- Softens the blow when a robot axis runs into its end-stop pin.
- Sits on the free end of a Ø16 steel pin. At least 24 mm of the pin stands free. One of the two pins points down.
- Datum: the pin's axis. At the end of normal travel the face that will strike is still at least 17 mm away, and it must not touch yet.
- Beyond the pin's tip there are 6 mm to the next surface. Pin and cap are also lifted out together through an opening 34 mm wide.
- The drive can press with up to 6.8 kN, sideways. The steel pin carries that; the cap only has to take the first contact.
- Grease, oil mist and dust.
- Two per robot, 400 a year.

Nitrile rubber stands the grease, and a simple two-part mould, parted at the mouth, suits a plain cup.

The outside is Ø28. That puts about 6 mm of rubber between pin and striking face, and leaves at least 3 mm of air at the end of normal travel. The closed end is 3 mm thick, half of the room beyond the tip.

Nothing but stretch holds the cap, even hanging down. The bore is therefore smaller than the pin: Ø15.6 at the mouth and Ø15.0 at the bottom, 24 mm deep. This taper also lets the mould's core draw out. The outside tapers by 0.4 mm on the radius for the same reason, and the closed end is rounded by 3 mm.

CAD program (OpenSCAD, mm):

```openscad
// Stop cap. Stretched over a stop pin.

$fn = 96;

// the stops of axes 1 and 3: a soft steel pin that bends in a runaway, under a rubber cap
stop_pin_d = 16;
stop_cap = [28, 27];
stop_grip = 24;

d = stop_cap[0];
height = stop_cap[1];
grip = stop_pin_d / 2 - 0.2;
deep = stop_grip;

taper = 0.4;       // the outside, on the radius
grip_taper = 0.3;  // the bore, on the radius
round_r = 3;       // the top edge

// Half section: the rounding is tangent to the tapered side and the flat top
module section() {
    lean = atan(taper / height);
    z = height - round_r;
    x = d / 2 - taper * z / height - round_r / cos(lean);
    steps = $fn / 4;

    polygon(concat(
        [[grip, 0], [d / 2, 0]],
        [for (i = [0 : steps])
            let (a = lean + (90 - lean) * i / steps)
            [x + round_r * cos(a), z + round_r * sin(a)]],
        [[0, height], [0, deep], [grip - grip_taper, deep]]
    ));
}

rotate_extrude() section();
```
